A suction pool cleaner needs a floor disc that keeps its suction over flat and curved floors, rides over small edges, and still lets 6 m³/h of water in underneath. It turns loosely round a foot neck 104 mm across, in a groove between z = 10 and 15 mm above the floor, held by a soft lip 116 mm across below and a cover above whose brim ends at 83 mm radius and z = 12; the owner must be able to work it off over the lip by hand. It may be up to 500 mm across, is dragged over tiles in chlorinated or salt water, and is made 20,000 times a year.

Following a curved floor calls for a soft disc, so it is TPU with a 3 mm web, 450 mm across. The web must not seal itself to the tiles. Eighteen runners and the keels of the fins hold it 2.5 mm up, which leaves (2π × 115 − 18 × 2) × 2.5, about 1,700 mm², at 115 mm radius. The water enters there at about 1 m/s.

The bore is 105 mm, with a rim thickened to 3.6 mm; in the 5 mm groove it has 1.4 mm of play. From there a cone drops to the web and passes under the cover's brim.

Thirty-six fins, 24 mm high, curve up from the floor at the edge and ride over steps. Six slits run in from the edge, each ending in a round hole, and further holes beside them soften the web.

The mould fills from the middle through a diaphragm, so the melt reaches all fins evenly. A ring cutter then opens the bore.

The part in CadQuery (millimetres):

```python
"""Disc."""

import math
import cadquery as cq

DRAFT = 1.0
LEAD_IN = 0.6
DISC_R = 225
DISC_WEB = 3
DISC_BORE_R = 52.5
DISC_RIM_Z, DISC_RIM_H, DISC_RIM_W = 10.2, 3.6, 4.5
DISC_CONE = (64, 115)
DISC_LIFT, RUNNERS, RUNNER_START, RUNNER_T = 2.5, 18, 72, 2  # the water's way under the web
DISC_EDGE_R, DISC_VALLEY_R, VALLEY_ROUND = 200, 177, 9
FINS = 36
FIN_ROOT_R, FIN_HEIGHT, FIN_TIP_R = 152, 24, 3
FIN_BELLY = (214, 6.5)
FIN_THICK = (4.4, 2)
GUSSET_R, GUSSET_HALF, GUSSET_H = 184, 6.5, 10
SLITS, SLIT_START, SLIT_W, SLIT_R = 6, -35, 1.0, 132
RELIEF_D = 4.5
RELIEF_HOLES = ((SLIT_R, 0), (130, -19), (110, -33), (110, -51), (152, -10), (152, 10))  # radius, angle from a slit


def tan(degrees):
    return math.tan(math.radians(degrees))


def sin(degrees):
    return math.sin(math.radians(degrees))


def cos(degrees):
    return math.cos(math.radians(degrees))


def polar(point, length, angle):
    return point[0] + length * cos(angle), point[1] + length * sin(angle)


def turned(*points):
    """The solid that a half section of (radius, height) sweeps about z."""
    return cq.Workplane("XZ").polyline(points).close().revolve(360, (0, 0, 0), (0, 1, 0))


def bar(rows):
    """A long bar along x whose half width is given at some heights: rows of (z, half width)."""
    section = [(y, z) for z, y in both_sides(rows)]
    return cq.Workplane("YZ").polyline(section).close().extrude(2 * DISC_R, both=True)


def both_sides(points):
    """The closed outline of which points give the +y half."""
    return [*points, *[(x, -y) for x, y in reversed(points)]]


def around(part, count, start=0):
    """Evenly spaced copies of a part about z."""
    shape = part.val()
    return cq.Workplane("XY").newObject(
        [shape.rotate((0, 0, 0), (0, 0, 1), start + i * 360 / count) for i in range(count)]
    )


rim_top, web_top, flat_top = DISC_RIM_Z + DISC_RIM_H, DISC_RIM_Z + DISC_WEB, DISC_LIFT + DISC_WEB
pitch = 360 / FINS

fin = (
    cq.Workplane("XZ")
    .moveTo(DISC_R + 2, FIN_HEIGHT + 1)
    .lineTo(FIN_ROOT_R, flat_top - 0.5)
    .lineTo(FIN_ROOT_R + 1, 0)
    .lineTo(DISC_EDGE_R, 0)
    .threePointArc(FIN_BELLY, (DISC_R + 2, FIN_HEIGHT + 1))
    .close()
    .extrude(FIN_THICK[0], both=True)
    .edges("|Y")
    .edges(">Z")
    .fillet(FIN_TIP_R)
    .intersect(bar([(0, FIN_THICK[0] / 2 - 0.2), (DISC_LIFT + DISC_WEB / 2, FIN_THICK[0] / 2), (FIN_HEIGHT + 1, FIN_THICK[1] / 2)]))
)
# the blade flares into the web
kite = both_sides([(FIN_ROOT_R - 2, 0.5), (GUSSET_R, GUSSET_HALF), (DISC_EDGE_R - 0.5, FIN_THICK[1] / 2)])
ridge = both_sides([(GUSSET_R + 2, 0.5), (GUSSET_R + 6, 0.8), (DISC_EDGE_R - 1, 0.5)])
gusset = (
    cq.Workplane("XY", origin=(0, 0, flat_top - 0.5))
    .polyline(kite)
    .close()
    .workplane(offset=GUSSET_H - (flat_top - 0.5))
    .polyline(ridge)
    .close()
    .loft(ruled=True)
)
fin = fin.union(gusset)

# runners and the fins' keels hold the web off the floor, so that it grips and does not cling
runner = (
    cq.Workplane("XZ")
    .polyline([(DISC_CONE[0] + 2, DISC_RIM_Z + 0.5), (RUNNER_START, 0), (FIN_ROOT_R + 3, 0), (FIN_ROOT_R + 3, DISC_LIFT + 0.5), (DISC_CONE[1], DISC_LIFT + 0.5)])
    .close()
    .extrude(RUNNER_T, both=True)
    .intersect(bar([(0, RUNNER_T / 2), (rim_top, RUNNER_T / 2 + rim_top * tan(DRAFT))]))
)

disc = turned(
    (DISC_BORE_R + LEAD_IN, DISC_RIM_Z), (DISC_CONE[0], DISC_RIM_Z), (DISC_CONE[1], DISC_LIFT), (DISC_EDGE_R, DISC_LIFT), (DISC_EDGE_R, flat_top),
    (DISC_CONE[1], flat_top), (DISC_CONE[0], web_top), (DISC_BORE_R + 2 * DISC_RIM_W, web_top), (DISC_BORE_R + DISC_RIM_W, rim_top),
    (DISC_BORE_R + LEAD_IN, rim_top), (DISC_BORE_R, web_top - LEAD_IN), (DISC_BORE_R, DISC_RIM_Z + LEAD_IN),
)
corner = polar((0, 0), DISC_EDGE_R + 1, pitch / 2 - 0.5)
valley = (
    cq.Workplane("XY")
    .polyline([(DISC_VALLEY_R, 0), *both_sides([corner, (DISC_R, corner[1])])])
    .close()
    .extrude(rim_top)
    .edges("|Z")
    .edges("<X")
    .fillet(VALLEY_ROUND)
)
disc = disc.cut(around(valley, FINS, pitch / 2))
slits = (
    cq.Workplane("XY")
    .polarArray((SLIT_R + DISC_EDGE_R) / 2, SLIT_START, 360, SLITS)
    .rect(DISC_EDGE_R - SLIT_R, SLIT_W)
    .extrude(rim_top)
)
disc = disc.cut(slits)
for radius, angle in RELIEF_HOLES:
    holes = (
        cq.Workplane("XY")
        .polarArray(radius, SLIT_START + angle, 360, SLITS)
        .circle(RELIEF_D / 2)
        .extrude(rim_top)
    )
    disc = disc.cut(holes)
disc = disc.union(around(fin, FINS)).union(around(runner, RUNNERS))

result = disc
```
